Design the conductor that carries 63 A from a relay's moving contact leaves to the load terminal. Distances in mm, inboard from the terminal screw's axis.

- Terminal clamp: from 4.5 outboard to 5.5 inboard, with an opening 7.2 wide and 2.5 high for this part.
- Housing wall: centred at 6.5, notch 6.9 wide on the axis.
- Relay case: end wall from 7.5 to 8.5. Its slot, 2.5 high, is open from 4.5 left of the axis to the right. Inside, a stop stands at 16.2.
- Leaves: a pack 11.8 wide, centred 2.6 left of the axis. It lies on the top face from 8.9 and must be free to bend beyond 16.0. It has two 2 mm holes at 12.5, 5.4 apart. When open, the pack is pulled down with 4.3 N at 42.5.

A tug on the load wire must not reach the leaves. Strip in stock gauges; 200,000 a year.

One flat piece of hard ETP copper serves as terminal tongue and as seat for the leaves. It is pierced and blanked from 2.28 mm strip, which fits the 2.5 mm openings of both clamp and case, and is then tinned.

The tongue is the narrowest section: 6.6 x 2.28 = 15 mm², or 4.2 A/mm². Across the two rivet holes (11.8 - 4) x 2.28 = 17.8 mm² remain.

Inside the case the bar widens to 11.8 mm, the width of the leaves, and ends at 16.0 mm, where they begin to bend. The opened leaves lever over that edge. With the holes 3.5 mm behind it, the two rivets together hold 4.3 x 26.5/3.5 = 33 N.

The step between the two widths is a shoulder just inside the case's end wall. A tug on the wire brings it against that wall after about 0.1 mm, so the leaves aren't dragged along. Corners are rounded to 1.2 mm for the die.

The part in FreeCAD (millimetres):

```python
"""Output bar. The terminal screw's axis is at x = 2.6, y = -27; inboard is +y, and z = 0 is the underside."""

import FreeCAD as App
import Part
from FreeCAD import Vector

TERM_X = 11
TERM_Y = 35
CAGE_FRONT = 4.5
BAR_T = 2.28
BAR_R = 1.2
TONGUE_W = 6.6
TONGUE_TIP = TERM_Y + CAGE_FRONT
RELAY_X = 8.4
RELAY_Y = -8
RELAY_L = 37
LEAF_ROOT = -11
RIVET_D = 2
RIVETS = [(-2.7, -14.5), (2.7, -14.5)]
STRAP_W = 2 * (TERM_X + TONGUE_W / 2 - RELAY_X)


def strap(points, thickness, radius, holes=()):
    """A flat stamping with rounded corners; holes are (x, y, d)."""
    corners = [Vector(x, y, 0) for x, y in points]
    blank = Part.Face(Part.makePolygon(corners + corners[:1]))
    part = blank.extrude(Vector(0, 0, thickness))
    upright = [e for e in part.Edges if e.BoundBox.ZLength > thickness / 2]
    part = part.makeFillet(radius, upright)
    for x, y, d in holes:
        part = part.cut(Part.makeCylinder(d / 2, thickness, Vector(x, y, 0)))
    return part


a, tip, neck = STRAP_W / 2, -TONGUE_TIP - RELAY_Y, -RELAY_L / 2 + 0.1

result = strap([(a - TONGUE_W, tip), (a, tip), (a, LEAF_ROOT), (-a, LEAF_ROOT), (-a, neck), (a - TONGUE_W, neck)], BAR_T, BAR_R, [(*p, RIVET_D) for p in RIVETS])
Part.show(result)
```
